A plate must close the end of a submerged motor housing and carry the motor's heat into the pool. It is clamped between the housing's flange and a plastic cap, both hexagons with corners at 47.2 mm radius, rounded to 4.5 mm.

All positions are from the shaft's axis. Six M3 screws sit on a 42 mm radius, one at each corner. The motor's face, 38 mm across, lies on the inner side; its boss is 13 mm across, and its two M3 screws are 12.5 mm either side, in line with two of the corners. O-rings bear on both sides. On the outer side, pool water reaches the plate between 19.6 and 29 mm radius.

The motor sheds 15 W. Outside pressure is 0.2 bar. The motor's boss is 4.3 mm high, and must stand out beyond the plate to centre the cap. 100,000 a year are needed.

Heat enters under the motor, inside 19 mm radius, and leaves through the wetted ring further out, so it has to travel along the plate. Plastic would hold it back. Aluminium conducts better but pits in chlorinated water. Stainless 316 lasts, and 1.5 mm is enough: 15 W x ln(24.3/19) / (2π x 16 x 0.0015) is about 25 K, still to be tested.

At 1.5 mm the motor's boss stands 2.8 mm out of the plate, enough to centre the cap.

The plate is a plain blank with a 13.1 mm hole for the boss and eight 3.4 mm holes for the screws. It has no grooves; the O-rings lie in those of its plastic neighbours. It must therefore be flat, so outline and holes are cut in one stroke of a compound die, and tumbling takes off the burr.

CAD program (CadQuery, mm):

```python
"""Motor plate."""

import math
import cadquery as cq

BOLT_R = 42
MOTOR_PLATE_T = 1.5
MOTOR_SCREW = 12.5
MOTOR_BOSS = 6.5


def polar(r, degrees):
    return r * math.cos(math.radians(degrees)), r * math.sin(math.radians(degrees))


BOLTS = [polar(BOLT_R, 60 * k) for k in range(6)]
FLANGE_CORNERS, FLANGE_FILLET = [polar(BOLT_R + 5.2, 60 * k) for k in range(6)], 4.5
CAP_HOLES, CLEAR_M3 = [*BOLTS, (MOTOR_SCREW, 0), (-MOTOR_SCREW, 0)], 1.7


result = (
    cq.Workplane("XY")
    .polyline(FLANGE_CORNERS)
    .close()
    .extrude(MOTOR_PLATE_T)
    .edges("|Z")
    .fillet(FLANGE_FILLET)
    .faces(">Z")
    .workplane(origin=(0, 0, 0))
    .hole(2 * (MOTOR_BOSS + 0.05))
    .pushPoints(CAP_HOLES)
    .hole(2 * CLEAR_M3)
)
```
